The rod links an air piston to two levers that close a gripper. Datum: the top of a washer lying on the piston; distances go up from there.
- Below: washer 1.2 mm thick with a 5.3 mm bore, then a 5 mm seat in the piston, 3.2 mm deep, with a 3.4 mm hole on through. The seat's first 1.3 mm is widened to 6.6 mm for a 5 x 1 mm O-ring, which seals on the rod's end.
- On the washer: a polyurethane bumper 1 mm thick with a 7.5 mm bore, pressed on the rod.
- Lip seal for an 8 mm rod between 2 and 5 mm, and a plain bush between 6 and 11 mm, with the piston up. The rod then travels 10.8 mm down through both.
- Two lever forks, 4.1 mm wide together, ride on a 2.5 x 8 mm cross pin 26.6 mm up. They reach up to 4.2 mm below its centre and need a way through along X.
- The head moves in a 9 mm hole.
- Pull: 211 N. Side load at the pin: 77 N.
- 2,000 a year, five million cycles, humid air.

A seal and a bush rub on this rod, so its surface matters most. It is turned from 303 stainless, which cuts easily and needs no plating, and is ground centreless at the end to 7.97 mm.

The head has a slot 4.4 mm wide for the forks. It is 7.6 mm deep and starts 22 mm up. With the piston down, the bush's top lies 21.8 mm up the rod, so the slot never enters it. Beside the cross pin about 8 mm² of metal remains, and 211 N gives 26 MPa.

The lower end is a 4.98 mm pilot, 4.2 mm long, which passes the washer and centres the piston. It is tapped M3, so that a screw through the piston draws both against the shoulder. Tapered leads, 0.35 mm deep and 1 mm long, let the rod enter the seal without cutting it. The pilot's lead is as deep but 0.7 mm long, and spares the O-ring in the piston. The pin hole is reamed 0.02 mm under size for a press fit.

The part in FreeCAD (millimetres):

```python
"""Piston rod. Origin on the shoulder that clamps the washer."""

import math

import FreeCAD as App
import Part
from FreeCAD import Vector

CORE = {1.6: 1.25, 2.5: 2.05, 3: 2.5, 4: 3.3, 5: 4.2}
DRILL_POINT = 140
LEAD_IN = 0.3
EDGE_BREAK = 0.15
COVER_TOP = 47.5
PIVOT_X = 13.7
PIVOT_Z = 59.5
SCREW_M = 3
PRESS = 0.02
SLIP = 0.02
STROKE = 9
ARM = 12.3
FORK_DROP = 4.9
ROD_D, ROD_PLAY, ROD_SLOT_W, ROD_SLOT_DEPTH = 8, 0.03, 4.4, 7.6  # ground to f8, Ra 0.2
ROD_PIN_D = 2.5
ROD_PIN_EDGE = 3
PILOT_D = 5
PILOT_L = 4.2
PILOT_LEAD_L = 0.7
ROD_THREAD = 9
ROD_DRILLED = 10.5
SEAL_LEAD_L, SEAL_LEAD = 1, 0.35
BUMPER_T = 1
COVER_H = 13.5
SWING = math.degrees(math.asin(STROKE / 2 / ARM))
PISTON_STROKE = 2 * PIVOT_X * math.tan(math.radians(SWING))
ROD_PIN_Z = PIVOT_Z - FORK_DROP / math.cos(math.radians(SWING)) + PISTON_STROKE / 2
COVER_Z = COVER_TOP - COVER_H
ROD_Z = COVER_Z - BUMPER_T
ROD_L = ROD_PIN_Z + ROD_PIN_EDGE - ROD_Z


def turned(corners):
    """Revolves the half section (radius, z) about Z."""
    points = [Vector(x, 0, z) for x, z in corners]
    face = Part.Face(Part.makePolygon(points + points[:1]))
    return face.revolve(Vector(0, 0, 0), Vector(0, 0, 1), 360)


def drilled(shape, mouth, direction, d, depth):
    """Blind hole that ends in the drill's point."""
    hole = Part.makeCylinder(d / 2, depth, mouth, direction)
    point = Part.makeCone(d / 2, 0, d / 2 / math.tan(math.radians(DRILL_POINT / 2)),
                          mouth + direction * depth, direction)
    return shape.cut(hole.fuse(point))


def chamfered(shape, mouth, direction, d, depth, lead=LEAD_IN):
    """Hole with a lead-in at the mouth."""
    hole = Part.makeCylinder(d / 2, depth, mouth, direction)
    cone = Part.makeCone(d / 2 + lead, d / 2, lead, mouth, direction)
    return shape.cut(hole).cut(cone)


def tapped(shape, mouth, direction, size, thread, depth, lead=EDGE_BREAK):
    shape = drilled(shape, mouth, direction, CORE[size], depth)
    return chamfered(shape, mouth, direction, size, thread, lead)


r, pilot = (ROD_D - ROD_PLAY) / 2, (PILOT_D - SLIP) / 2
rod = turned([(0, -PILOT_L), (pilot - SEAL_LEAD, -PILOT_L), (pilot, PILOT_LEAD_L - PILOT_L), (pilot, 0), (r - SEAL_LEAD, 0),
              (r, SEAL_LEAD_L), (r, ROD_L - SEAL_LEAD_L), (r - SEAL_LEAD, ROD_L), (0, ROD_L)])
rod = tapped(rod, Vector(0, 0, -PILOT_L), Vector(0, 0, 1), SCREW_M, ROD_THREAD, ROD_DRILLED)
rod = rod.cut(Part.makeBox(ROD_D, ROD_SLOT_W, ROD_SLOT_DEPTH,
                           Vector(-ROD_D / 2, -ROD_SLOT_W / 2, ROD_L - ROD_SLOT_DEPTH)))
rod = chamfered(rod, Vector(0, -r, ROD_L - ROD_PIN_EDGE), Vector(0, 1, 0), ROD_PIN_D - PRESS, ROD_D)

result = rod.removeSplitter()
Part.show(result)
```
